- Seals the flange of a turbocharger's oil-drain pipe against the engine's sump.
- The pipe's flange is an oval 5 mm thick: 16 mm radius in the middle, 9 mm radius round two bolt holes 45 mm apart, and straight flanks between. M8 bolts clamp it.
- Both oil openings are 17 mm across.
- The turbocharger is shipped with the pipe fitted, and the joint is made from below the engine. The seal must therefore arrive on the flange and stay there until the bolts are in, without glue.
- Hot oil at no pressure inside; road splash outside.
- One for each turbocharger, 100,000 a year.

The seal has to hold on to the flange by itself, so I make it from sheet that can be folded. It is 0.5 mm DC01 steel, blackened, with a skin of FKM rubber about 0.03 mm thick on both faces. The rubber keeps the road splash off, since blackening alone would soon rust. The stamped edges stay bare and may rust a little, but the outer one lies more than 4 mm from the bead.

Four tabs, each 5 mm wide, stand at the middle of the four straight flanks. At assembly they are folded down over the 5 mm edge, and 2.5 mm lips hook behind it. The tabs face each other in pairs, so the gasket can't slide off either way. They touch neither the bolt heads nor the sealing face.

Flat sheet alone would need high pressure all over to seal. A bead 0.25 mm high at 21 mm diameter, just outside the 17 mm opening, concentrates the clamping there, and the M8 bolts press it flat. The rubber skin fills the roughness of both faces, which bare steel would not.

The body is 0.6 mm smaller all round than the flange, and the 8.5 mm holes keep webs of about 4 mm. Bead, holes and outline are all stamped.

CAD program (CadQuery, mm):

```python
"""Sump gasket. Four tabs are folded round the flange, so that the gasket travels with the pipe."""

from math import asin, cos, degrees, sin
import cadquery as cq

GASKET_T = 0.5
OVAL_T = 5
SUMP_OVAL = (45, 16, 9)
SUMP_BEAD = 21
BEAD_H = 0.25
TAB_W = 5
TAB_LIP = 2.5


def oval(pitch, r, ear):
    """A two-bolt flange, long along x."""
    lean = asin((r - ear) / (pitch / 2))
    x, y = r * sin(lean), r * cos(lean)
    ear_x, ear_y = pitch / 2 + ear * sin(lean), ear * cos(lean)
    return (
        cq.Workplane("XY")
        .moveTo(-x, y)
        .threePointArc((0, r), (x, y))
        .lineTo(ear_x, ear_y)
        .threePointArc((pitch / 2 + ear, 0), (ear_x, -ear_y))
        .lineTo(x, -y)
        .threePointArc((0, -r), (-x, -y))
        .lineTo(-ear_x, -ear_y)
        .threePointArc((-pitch / 2 - ear, 0), (-ear_x, ear_y))
        .close()
    )


def bead(d, z):
    """The raised disc of a bead, with its sloping edge."""
    return (
        cq.Workplane("XZ")
        .polyline([(0, z), (d / 2 + BEAD_H, z), (d / 2, z + BEAD_H), (0, z + BEAD_H)])
        .close()
        .revolve(360, (0, 0, 0), (0, 1, 0))
    )


def sump_tabs(tab):
    """Puts a tab at the middle of each straight flank of the sump flange, x pointing outward."""
    pitch, r, ear = SUMP_OVAL
    lean = asin((r - ear) / (pitch / 2))
    middle = (r + ear) / 2
    return (
        tab.rotate((0, 0, 0), (0, 0, 1), 90 - degrees(lean))
        .translate((pitch / 4 + middle * sin(lean), middle * cos(lean), 0))
        .mirror("YZ", union=True)
        .mirror("XZ", union=True)
    )


folded = True
beaded = True

t, reach = GASKET_T, 2 * GASKET_T + 0.1

# One tab in section: down the outside, then back up the inside
tab = (
    cq.Workplane("XZ")
    .moveTo(-1, t)
    .lineTo(reach - 2 * t, t)
    .tangentArcPoint((reach, -t), relative=False)
)
if folded:
    tab = (
        tab.lineTo(reach, -OVAL_T + t)
        .tangentArcPoint((reach - 2 * t, -OVAL_T - t), relative=False)
        .lineTo(-TAB_LIP, -OVAL_T - t)
        .lineTo(-TAB_LIP, -OVAL_T)
        .lineTo(reach - 2 * t, -OVAL_T)
        .tangentArcPoint((reach - t, -OVAL_T + t), relative=False)
    )
else:
    tab = tab.lineTo(reach, -OVAL_T - TAB_LIP - 0.8).lineTo(reach - t, -OVAL_T - TAB_LIP - 0.8)
tab = (
    tab.lineTo(reach - t, -t)
    .tangentArcPoint((reach - 2 * t, 0), relative=False)
    .lineTo(-1, 0)
    .close()
    .extrude(TAB_W / 2, both=True)
)

part = oval(SUMP_OVAL[0], SUMP_OVAL[1] - 0.6, SUMP_OVAL[2] - 0.6).extrude(t)
part = part.union(sump_tabs(tab))
if beaded:
    # Embosses the gasket round its bore. The gasket's rubber skin is left out
    part = part.union(bead(SUMP_BEAD, t)).cut(bead(SUMP_BEAD, 0))

bore = cq.Workplane("XY").circle(17 / 2).extrude(t + BEAD_H)
bolt_holes = (
    cq.Workplane("XY")
    .pushPoints([(SUMP_OVAL[0] / 2, 0), (-SUMP_OVAL[0] / 2, 0)])
    .circle(8.5 / 2)
    .extrude(t)
)

result = part.cut(bore).cut(bolt_holes)
```
